This part closes the rear of a robot joint's 76 mm case, and the robot may bolt to it. Heights are from the barrel's rear face, positive rearward; angles are from the power sockets' line.

- Barrel: 68 mm bore; eight M2 threads on 71.5 mm from 22.5°; four 2 mm dowels on 72 mm from 45°, standing 2 mm proud. Its rim has 5.8 mm scallops on 68 mm, in line with the robot's screws.
- Robot: six M3 on 68 mm from 0°, entering 4.5 to 6 mm; up to 97 N m.
- Rotor: 14 mm bearing from -0.7 to 3.3, with a 0.5 mm wave washer behind it. Hub to -1.8, its 67.1 mm rim bevelled by 3 mm; screw heads to 0 within 25 mm diameter. A chip on the board reads the shaft end.
- Driver board: underside at 5.1; M2 screws at radius 23.5, ±27° and 180 ±27°. Six transistors, 34 mm in all, reach down to 4.1, 11.5 mm off centre toward 90°; their 2 mm pad wants 0.4 mm of squeeze.
- Cap: 54 mm bore, four M2 on 52 mm from 45°.
- Leads: a 22 mm wide band at 90°, from the barrel's wall, at radius 36.4 there because the rim is cut away for them, to inside radius 27.6.

The plate is a bearing housing, a heat sink and a mounting face at once, so it is 6061-T6, roughed on the lathe and finished on the mill, then anodised. Spigot, seating face and bearing seat are cut in one set-up, which keeps the rotor true to the barrel.

The plate is 3 mm thick. Six bosses on its 2 mm spigot lengthen the M3 threads to 5 mm and drop into the barrel's scallops. At 97 N m each dowel carries 97 / 4 / 36 mm = 674 N.

A 16.4 mm boss holds the bearing and washer in a 3.8 mm deep seat; its 12.4 mm hole lets the chip see the shaft. A recess 1.5 mm deep clears the hub's screw heads. Four posts 2.1 mm high carry the board, and their outer ends centre the cap. The pad sits in a 0.5 mm pocket, which leaves 1.6 mm under the transistors. A channel and a through slot take the leads, and the M2 heads sink into pockets 1.6 mm deep.

The model, in CadQuery:

```python
"""Rear plate."""

import math
import cadquery as cq


class Holes:
    def __init__(self, circle, count, start, d):
        self.circle, self.count, self.start, self.d = circle, count, start, d


class Ring:
    def __init__(self, bore, d, width):
        self.bore, self.d, self.width = bore, d, width


EDGE, LEAD = 0.2, 0.3  # edge break and lead-in
FIT = 0.03
CLEARANCE = {2: 2.2, 2.5: 2.7, 3: 3.4}
CASE_D = 76
BODY_L = 52.5
PLATE_T = 3
PLATE_Z = BODY_L - PLATE_T
REAR_MOUNT = Holes(68, 6, 0, 3)  # mounting face: 6 x M3 on PCD 68; the host's screws enter 4.5 to 6
PLATE_SCREWS = Holes(71.5, 8, 22.5, 2)
CAP_SCREWS = Holes(52, 4, 45, 2)
PLATE_DOWELS = Holes(72, 4, 45, 2)
ROTOR_BEARING = Ring(8, 14, 4)
WAVE_WASHER = Ring(11.4, 13.8, 0.5)
POCKET_DEPTH, POCKET_BLEND = 1.6, 1.4
PLATE_POCKET_W = 4.7
RIM_BORE = 68
MOTOR_BORE = 72.8
PLATE_DOWEL_OUT = 2
PLATE_DOWEL_HOLE = 2.05
WIRE_WAY_W, WIRE_WAY_CORNER = 22, 2.1
BOSS_D = 16.4
BOSS_BORE = 12.4
EAR_BLEND = 1.6
SHAFT_Z = 40
SHAFT_L = 12.8
SHAFT_END_Z = SHAFT_Z + SHAFT_L
CAP_BORE = 54
PLATE_RECESS_D, PLATE_RECESS, PLATE_BOSS_H = 43, 1.5, 1.6
POST_H, POST_W, POST_BORE, POST_ANGLE, BOARD_SCREW_R, BOARD_SCREW = 2.1, 5, 42, 27, 23.5, 2
POST_ANGLES = (POST_ANGLE, 180 - POST_ANGLE, 180 + POST_ANGLE, -POST_ANGLE)
PLATE_STEP, SPIGOT_H, MOUNT_BOSS_D = 1, 2, 5.4  # a boss of the spigot lengthens each mounting thread
SPIGOT_BORE = REAR_MOUNT.circle - MOUNT_BOSS_D
WIRE_SLOT_FROM, WIRE_SLOT_D, CHANNEL_DEPTH = 20, 55.2, 2
FET_Y = 11.5
PAD_W = 34
PAD_L = 6.4
PAD_CORNER = 2.1
PAD_SUNK = 0.5


def polar(radius, angle):
    return radius * math.cos(math.radians(angle)), radius * math.sin(math.radians(angle))


def level(z):
    return cq.Workplane("XY", origin=(0, 0, z))


def around(body, plane, holes):
    """The hole centres of a pattern, on the given workplane of the body."""
    return body.copyWorkplane(plane).polarArray(holes.circle / 2, holes.start, 360, holes.count)


def turned(profile):
    """A solid turned about Z from its (diameter, z) corners."""
    points = [(d / 2, z) for d, z in profile]
    return cq.Workplane("XZ").polyline(points).close().revolve(360, (0, 0, 0), (0, 1, 0))


def lobed(z, d, lobes, lobe_d, blend, way=1):
    """A disc with round lobes (way 1) or round bites (way -1), blended into its rim."""
    rim, centre, reach = d / 2, lobes.circle / 2, d / 2 + way * blend
    spread = math.degrees(math.acos((reach ** 2 + centre ** 2 - (lobe_d / 2 + blend) ** 2) / (2 * reach * centre)))
    step = 360 / lobes.count
    outline = level(z).moveTo(*polar(rim, lobes.start - spread))
    for k in range(lobes.count):
        angle = lobes.start + k * step
        middle = cq.Vector(*polar(centre, angle))
        feet, joints, bends = [], [], []
        for side in (-1, 1):
            pivot = cq.Vector(*polar(reach, angle + side * spread))
            foot = cq.Vector(*polar(rim, angle + side * spread))
            joint = middle + (pivot - middle).normalized() * (lobe_d / 2)
            feet.append(foot)
            joints.append(joint)
            bends.append(pivot + ((foot + joint) * 0.5 - pivot).normalized() * blend)
        outline = (
            outline.threePointArc(bends[0], joints[0])
            .threePointArc(polar(centre + way * lobe_d / 2, angle), joints[1])
            .threePointArc(bends[1], feet[1])
            .threePointArc(polar(rim, angle + step / 2), polar(rim, angle + step - spread))
        )
    return outline.close()


def wire_way(z, d, height):
    """The leads' way toward the top of the case, out to diameter d."""
    x = WIRE_WAY_W / 2
    y = math.sqrt((d / 2) ** 2 - x ** 2)
    return (
        level(z)
        .moveTo(-x, WIRE_SLOT_FROM)
        .lineTo(x, WIRE_SLOT_FROM)
        .lineTo(x, y)
        .threePointArc((0, d / 2), (-x, y))
        .close()
        .extrude(height)
        .edges("|Z")
        .fillet(WIRE_WAY_CORNER)
    )


PLATE_SEAT_DEPTH = SHAFT_END_Z + WAVE_WASHER.width - PLATE_Z
BOARD_SCREWS_AT = [polar(BOARD_SCREW_R, angle) for angle in POST_ANGLES]

PLATE_HOLLOW = [(0, -SPIGOT_H), (SPIGOT_BORE + 2 * LEAD, -SPIGOT_H), (SPIGOT_BORE, LEAD - SPIGOT_H), (SPIGOT_BORE, -PLATE_STEP),
                (PLATE_RECESS_D, -PLATE_STEP), (PLATE_RECESS_D, 0), (0, 0)]
BEARING_SEAT = [(0, 0), (ROTOR_BEARING.d + 2 * LEAD, 0), (ROTOR_BEARING.d, LEAD), (ROTOR_BEARING.d, PLATE_SEAT_DEPTH),
                (BOSS_BORE, PLATE_SEAT_DEPTH), (BOSS_BORE, PLATE_T + PLATE_BOSS_H), (0, PLATE_T + PLATE_BOSS_H)]

# Spigot
plate = (
    lobed(-SPIGOT_H, RIM_BORE - FIT, REAR_MOUNT, MOUNT_BOSS_D, EAR_BLEND)
    .extrude(SPIGOT_H)
    .faces("<Z")
    .edges()
    .chamfer(LEAD)
    .cut(turned(PLATE_HOLLOW))
)

# Disc less its screw pockets, which open to the rim with rounded mouths
plate = plate.union(level(0).circle(CASE_D / 2).extrude(PLATE_T - POCKET_DEPTH))
plate = plate.union(
    lobed(PLATE_T - POCKET_DEPTH, CASE_D, PLATE_SCREWS, PLATE_POCKET_W, POCKET_BLEND, -1).extrude(POCKET_DEPTH)
)
plate = plate.faces(">Z").edges().chamfer(EDGE)

# Four posts carry the driver board, and their outer faces centre the cap.
post_ring = level(PLATE_T).circle(CAP_BORE / 2 - FIT).circle(POST_BORE / 2).extrude(POST_H)
for angle in POST_ANGLES:
    bar = (
        level(PLATE_T)
        .box(CAP_BORE, POST_W, POST_H, centered=(False, True, False))
        .rotate((0, 0, 0), (0, 0, 1), angle)
    )
    plate = plate.union(post_ring.intersect(bar))

# Bearing boss and the recess around it
plate = plate.union(level(0).circle(BOSS_D / 2).extrude(PLATE_T + PLATE_BOSS_H))
plate = plate.cut(turned(BEARING_SEAT))
plate = plate.cut(level(0).circle(PLATE_RECESS_D / 2).circle(BOSS_D / 2).extrude(PLATE_RECESS))

plate = plate.cut(wire_way(-SPIGOT_H, MOTOR_BORE, SPIGOT_H + CHANNEL_DEPTH))
plate = plate.cut(wire_way(0, WIRE_SLOT_D, PLATE_T))

# The pocket that locates the thermal pad under the transistors
plate = plate.cut(
    level(PLATE_T).center(0, FET_Y).rect(PAD_W, PAD_L).extrude(-PAD_SUNK).edges("|Z").fillet(PAD_CORNER)
)

# Holes
top = level(PLATE_T + POST_H)
plate = around(plate, level(0).workplane(invert=True), PLATE_DOWELS).cskHole(
    PLATE_DOWEL_HOLE, PLATE_DOWELS.d + 2 * EDGE, 118, PLATE_DOWEL_OUT + EDGE
)
plate = around(plate, top, PLATE_SCREWS).hole(CLEARANCE[PLATE_SCREWS.d])
plate = around(plate, level(PLATE_T), REAR_MOUNT).cskHole(
    REAR_MOUNT.d, REAR_MOUNT.d + EDGE, 90, PLATE_T + SPIGOT_H
)
plate = around(plate, top, CAP_SCREWS).hole(CAP_SCREWS.d)
plate = plate.copyWorkplane(top).pushPoints(BOARD_SCREWS_AT).hole(BOARD_SCREW)

result = plate
```
